We need the base plate of a two-wheeled school robot, 300 a year, for indoor use. Datum is the middle of the axle, x across, y to the rear; the axle lies 13 mm above the plate's top. The tyres are 87 mm across, with inner faces at x = ±80.

M3 joints:
- deck posts (±55, -34.5) and (±55, 82.5)
- servo posts (-15, -34.5) and (5, -34.5)
- motor brackets, from below, (±55, ±11); their uprights stand against the plate's edge at x = ±77
- cell holder above and ball support below, (±25, 101)
- line sensors (-29, -65.4) and (19.5, -68), adjustable toward the centre

A battery connector is tied down at (40, 62.5). Clubs add parts with M3 holes on 10 mm centres. A hand puts 100 N on the robot, shared by the deck posts. M3 joints pull 420 N over 7 mm washers. The robot starts in a 250 mm square.

The plate has to join many small M3 fixings and leave a field of holes for the clubs. I rout it from 5 mm rigid PVC in one setting; 300 a year doesn't pay for a mould.

The outline is a disc of 98 mm radius, centred 24 mm behind the axle so that it reaches back past the ball support. Its sides are cut in to x = ±63.5 beside the wheels. Tabs 32 mm wide run out to ±77 to back the motor brackets, 3 mm short of the tyres. Behind each wheel the edge sweeps back 15 degrees and stays over 4 mm from the tread.

Holes are 3.8 mm, in rows at 10 mm, and the post, servo and tie positions fall on those rows. Radial slots round the rim take the line sensors and the tail bolts, and give the adjustment. Under a 7 mm washer on a round hole, 420 N on 27 mm² is about 15 MPa, which the sheet bears. Halfway along a slot, between two rim holes, the same washer keeps only about 12 mm²: 35 MPa, under which PVC creeps and the joint slackens. So the line sensors need 9 mm washers against the sheet, which keep about 23 mm² and bring it down to 18 MPa. The tail bolts clamp the sheet between the cell holder and the ball support, which bear on more.

CAD program (CadQuery, mm):

```python
"""Lower deck. x and y start at the middle of the axle, z at the plate's underside: the axle lies at z = 18."""

from math import cos, radians, sin, tan
import cadquery as cq

SHEET = 5
HOLE_D = 3.8
GRID = 10
DECK_R = 98
DECK_Y = 24
DECK_SIDE = 63.5
LOWER_WING_Y = 43
TAB_X, TAB_HALF, TAB_FILLET = 77, 16, 9
WING_SWEEP = 15
POST_PITCH = 117
FRONT_POST_Y, REAR_POST_Y = DECK_Y - POST_PITCH / 2, DECK_Y + POST_PITCH / 2
SLOT_R0, SLOT_R1, SLOT_STEP = 79, 94, 6
FAN_SLOTS = [k * SLOT_STEP for k in range(6)]
FRONT_CORNER_SLOT, REAR_CORNER_SLOT, FIRST_WING_SLOT = 39, 37, 49
WING_SLOTS = [FIRST_WING_SLOT + k * SLOT_STEP for k in range(5)]
RIM_ROW = 88.5
MOTOR_SLOT_Y, MOTOR_SLOT_L, TAB_SLOT_X, TAB_SLOT_L = -5, 15.5, 63, 10
CORNER_HOLES = [(60, -40), (54.5, -53.5), (69, -9), (69, 9)]
WINDOW, WINDOW_R = 25, 4
BAY_R = 4
BRACKET_BOLT_X = 55
BRACKET_BOLT_Y = 11
TIE_Y = REAR_POST_Y - 2 * GRID


def both_sides(points):
    return [(side * x, y) for x, y in points for side in (-1, 1)]


def on_deck(radius, angle):
    """A place on a deck, by its angle from straight ahead."""
    return radius * sin(radians(angle)), DECK_Y - radius * cos(radians(angle))


def corners(body, points):
    return body.edges("|Z").filter(
        lambda e: any(abs(e.Center().x - x) + abs(e.Center().y - y) < 0.01 for x, y in points)
    )


def grid_row(y, first, last):
    return both_sides([((k + 0.5) * GRID, y) for k in range(first, last + 1)])


def rim_slots(angles):
    return sorted({side * a % 360 for a in angles for side in (-1, 1)})


LOWER_SLOTS = rim_slots([*FAN_SLOTS, FRONT_CORNER_SLOT, *(180 - a for a in (*FAN_SLOTS, REAR_CORNER_SLOT, *WING_SLOTS))])
MOTOR_SLOTS = grid_row(MOTOR_SLOT_Y, 0, 4)
TAB_SLOTS = both_sides([(TAB_SLOT_X, 0)])
BRACKET_BOLTS = both_sides([(BRACKET_BOLT_X, -BRACKET_BOLT_Y), (BRACKET_BOLT_X, BRACKET_BOLT_Y)])
RIM_HOLES = both_sides([(RIM_ROW * tan(radians(a + SLOT_STEP / 2)), DECK_Y + way * RIM_ROW) for way in (-1, 1) for a in FAN_SLOTS[:4]])
LOWER_ROWS = [(FRONT_POST_Y - GRID, 0, 3), (FRONT_POST_Y, 0, 5), (FRONT_POST_Y + GRID, 0, 5), (REAR_POST_Y - 5 * GRID, 2, 5), (REAR_POST_Y - 4 * GRID, 0, 5),
              (REAR_POST_Y - 3 * GRID, 0, 6), (TIE_Y, 0, 5), (REAR_POST_Y - GRID, 0, 5), (REAR_POST_Y, 0, 5), (REAR_POST_Y + GRID, 0, 3)]  # y, first and last column
LOWER_ODD_HOLES = RIM_HOLES + BRACKET_BOLTS + both_sides(CORNER_HOLES)


def cut_rim_slots(body, angles):
    places = [cq.Location((*on_deck((SLOT_R0 + SLOT_R1) / 2, a), 0), (0, 0, 1), a + 90) for a in angles]
    return body.pushPoints(places).slot2D(SLOT_R1 - SLOT_R0 + HOLE_D, HOLE_D).cutBlind(SHEET)


wheel_bay = [(DECK_SIDE, -DECK_R), (2 * TAB_X, -DECK_R), (2 * TAB_X, LOWER_WING_Y + TAB_X * tan(radians(WING_SWEEP))), (TAB_X, LOWER_WING_Y), (DECK_SIDE, LOWER_WING_Y)]
bay = cq.Workplane("XY").polyline(wheel_bay).close().extrude(SHEET)
tabs = cq.Workplane("XY").rect(2 * TAB_X, 2 * TAB_HALF).extrude(SHEET)
window = (
    cq.Workplane("XY", origin=(0, DECK_Y, 0))
    .rect(WINDOW, WINDOW)
    .extrude(SHEET)
    .edges("|Z")
    .fillet(WINDOW_R)
)

deck = (
    cq.Workplane("XY")
    .pushPoints([(0, DECK_Y)])
    .circle(DECK_R)
    .extrude(SHEET)
    .cut(bay)
    .cut(bay.mirror("YZ"))
    .union(tabs)
)
deck = corners(deck, both_sides([(DECK_SIDE, -TAB_HALF), (DECK_SIDE, TAB_HALF)])).fillet(TAB_FILLET)
deck = corners(deck, both_sides([(DECK_SIDE, LOWER_WING_Y)])).fillet(BAY_R)
deck = cut_rim_slots(deck.cut(window), LOWER_SLOTS)
deck = (
    deck.pushPoints(MOTOR_SLOTS)
    .slot2D(MOTOR_SLOT_L + HOLE_D, HOLE_D, 90)
    .cutBlind(SHEET)
    .pushPoints(TAB_SLOTS)
    .slot2D(TAB_SLOT_L + HOLE_D, HOLE_D, 90)
    .cutBlind(SHEET)
    .pushPoints([p for r in LOWER_ROWS for p in grid_row(*r)] + LOWER_ODD_HOLES)
    .circle(HOLE_D / 2)
    .cutBlind(SHEET)
)

result = deck
```
